At the front of each track, a free wheel turns the track round and takes its tension. Use the wheel's centre as datum.

The track runs on bare steel cores, in a channel between horns 39 apart. The drive wheel at the other end bends the track by 40 degrees a link of 90; don't bend it tighter here. The cords lie 11 outside the cores' running face. The fork's cross plate stands 135 behind the centre.

On the fixed axle are two roller bearings, 62 outside and 16 wide, inner faces 26 either side of centre, each stopped by a 62 x 2 circlip (groove 65 x 2.15). Mud seals, also 62 outside, go 11 deep into each end, up to their flanges; fork cheeks stand at 60, and the seals take the last 5. The bearings must be greased in service.

Radial load reaches 27 kN, with stones. 600 a year.

I set the diameter at 260. The cords then run at a radius of 141 and bend 37 degrees a link, gentler than at the drive wheel, and the rim clears the cross plate by 5. The rim is 32 wide, which leaves 3.5 to the horns on each side.

Ductile iron stands the knocks from stones, and a sand casting gives rim, web and hub in one piece. The rim is 16 thick and the web 14, with six cast holes of 36 that save weight and let mud through. The hub is 110 long and about 80 across, so some 8 of wall is left behind each circlip groove.

Rim and bore are turned in one chucking, so that the wheel runs true. The bore is straight, 61.97, with two grooves as stops. An M8 x 1 nipple hole enters the hub 18 from centre, between the bearings, and fresh grease goes outward through them to the seals.

The part in CadQuery (millimetres):

```python
"""Idler."""

import math
import cadquery as cq

IDLER_D = 260
DRAFT, STOCK, LEAD_IN = 1.5, 3, 1  # of the sand castings; the usual chamfer
BEARING = (30, 62, 16)  # bore, outside and width of an NJ206; clearance C4, since both rings are pressed
CLIP_GROOVE = 65
CLIP_SLOT = 2.15
COLLAR_Z = 26
BOSS_Z = 55
BORE_PRESS = 0.03
BOSS_R = 40
CAST_R = 6
NIPPLE_D = 8
NIPPLE_Z = 18
IDLER_W, IDLER_RIM, IDLER_WEB, IDLER_HOLES, IDLER_HOLE_D, IDLER_HOLE_R = 32, 16, 14, 6, 36, 73
CLIP_Z = COLLAR_Z - CLIP_SLOT  # inner walls of the circlips' grooves


def both_ends(half):
    """A closed half section (r, z) from the part of it above z = 0."""
    return [*half, *[(r, -z, *rest) for r, z, *rest in reversed(half) if z]]


def turned(points):
    """A closed half section turned about Z; a third number rounds that corner."""
    body = cq.Workplane("XZ").polyline([p[:2] for p in points]).close().revolve(360, (0, 0, 0), (0, 1, 0))
    for r, z, radius in [p for p in points if len(p) > 2]:
        body = (
            body.edges("%CIRCLE")
            .filter(lambda e: abs(e.radius() - r) < 1e-3 and abs(e.Center().z - z) < 1e-3)
            .fillet(radius)
        )
    return body


def rise(length, degrees=DRAFT):
    return length * math.tan(math.radians(degrees))


HUB_R = (BEARING[1] - BORE_PRESS) / 2
HUB_BORE = [(HUB_R + LEAD_IN / 3, BOSS_Z), (HUB_R, BOSS_Z - LEAD_IN), (HUB_R, COLLAR_Z), (CLIP_GROOVE / 2, COLLAR_Z), (CLIP_GROOVE / 2, CLIP_Z), (HUB_R, CLIP_Z)]


def hub_cut():
    """All that the lathe takes from a hub: both end faces and the bore."""
    return turned(both_ends([(0, BOSS_Z + 2 * STOCK), (BOSS_R + STOCK, BOSS_Z + 2 * STOCK), (BOSS_R + STOCK, BOSS_Z), *HUB_BORE][::-1]))


def stepped(d, z, way=1):
    """The chamfered end of a seat."""
    return [(d / 2, z - way * LEAD_IN), (d / 2 - LEAD_IN, z)]


def lightening_hole(diameter, web):
    """Cast through a web, with draft from the parting."""
    return turned(both_ends([(diameter / 2, 0), (diameter / 2 + rise(web, 5), web), (0, web)]))


def idler_casting():
    rim, end = IDLER_D / 2 - IDLER_RIM, BOSS_Z + STOCK
    half = [(IDLER_D / 2 + STOCK + rise(IDLER_W / 2), 0), (IDLER_D / 2 + STOCK, IDLER_W / 2), (rim + 1, IDLER_W / 2, CAST_R / 2), (rim, IDLER_WEB / 2, CAST_R - 1),
            (BOSS_R + rise(end), IDLER_WEB / 2, CAST_R), (BOSS_R, end), (0, end)]
    hole = lightening_hole(IDLER_HOLE_D, IDLER_WEB).val()
    holes = (
        cq.Workplane("XY")
        .polarArray(IDLER_HOLE_R, 0, 360, IDLER_HOLES)
        .eachpoint(lambda loc: hole.moved(loc))
    )
    casting = turned(both_ends(half))
    for cutter in holes.vals():
        casting = casting.cut(cq.Workplane(obj=cutter))
    return casting


IDLER_NIPPLE = (BOSS_R + 1.3, 0, NIPPLE_Z)

nipple_hole = cq.Workplane("YZ", origin=IDLER_NIPPLE).circle(NIPPLE_D / 2).extrude(BOSS_R / 2, both=True)

idler = (
    idler_casting()
    .intersect(turned(both_ends([*stepped(IDLER_D, IDLER_W / 2), (IDLER_D / 2 - LEAD_IN, 2 * BOSS_Z), (0, 2 * BOSS_Z)])))
    .cut(hub_cut())
    .cut(nipple_hole)
)

result = idler
```
